- Tubes are weighed in a deep cup. Short ones would sink out of the gripper's reach, so loose inserts raise the cup's floor. This is one insert of a stackable set.
- Cup: bore 8.9 mm, 31.5 mm deep from its rim. The floor is a shallow cone, 8 mm across, with a narrow flat ledge round it.
- Tubes: 7 to 8.7 mm in diameter, 18 to 52 mm long. Each must stand at least 3.5 mm out of the cup, upright and centred, with as much of it inside as practical.
- The balance can bear 6 g more dead load for the whole set of four.
- Spills: parts are lifted out and washed.
- 240 a year.

With all four in place, an 18 mm tube must stand 3.5 mm out, so the set has to raise the floor by at least 31.5 - 18 + 3.5 = 17 mm. Four of 4.5 mm give 18 mm, and the small step keeps medium tubes deep in the cup.

- It is turned from 6061 bar, tumbled and anodised for washing.
- The diameter is 8.8 mm: it drops into the 8.9 mm bore but cannot tilt far.
- The flat underside rests on the ledge outside the 8 mm cone, or on the rim of the insert below.
- The top repeats the cup's cone, 8 mm across at 118°. A drill's point makes it in one plunge, and it centres a narrow tube's foot.
- A 7 mm tube sinks only 0.3 mm into the cone, so the 18 mm tube stands about 4.2 mm out.
- Each weighs 233 mm³ x 0.0027 = 0.63 g, so the set adds 2.5 g.

The model, in build123d:

```python
"""Pan spacer. Raises the pan's floor, so that a short tube stands 3.5 out of it or more: none from a length of 36, all four under 22"""

import math
from build123d import *

CONE_D, CONE_ANGLE = 8, 118  # centres a tube's foot
CONE_H = CONE_D / 2 / math.tan(math.radians(CONE_ANGLE / 2))
PAN_SPACER_D = 8.8
PAN_SPACER_H = 4.5


def outline(*corners):
    """A polygon; a third number rounds that corner."""
    with BuildSketch() as s:
        Polygon(*[c[:2] for c in corners], align=None)
        for u, v, r in (c for c in corners if len(c) == 3):
            fillet(s.vertices().sort_by_distance((u, v, 0))[0], r)
    return s.sketch


def turned(*corners):
    """Revolves a profile of (radius, z) about Z."""
    revolve(Plane.XZ * outline(*corners), Axis.Z)


with BuildPart() as p:
    turned((0, 0), (PAN_SPACER_D / 2, 0), (PAN_SPACER_D / 2, PAN_SPACER_H), (CONE_D / 2, PAN_SPACER_H), (0, PAN_SPACER_H - CONE_H))

result = p.part
```
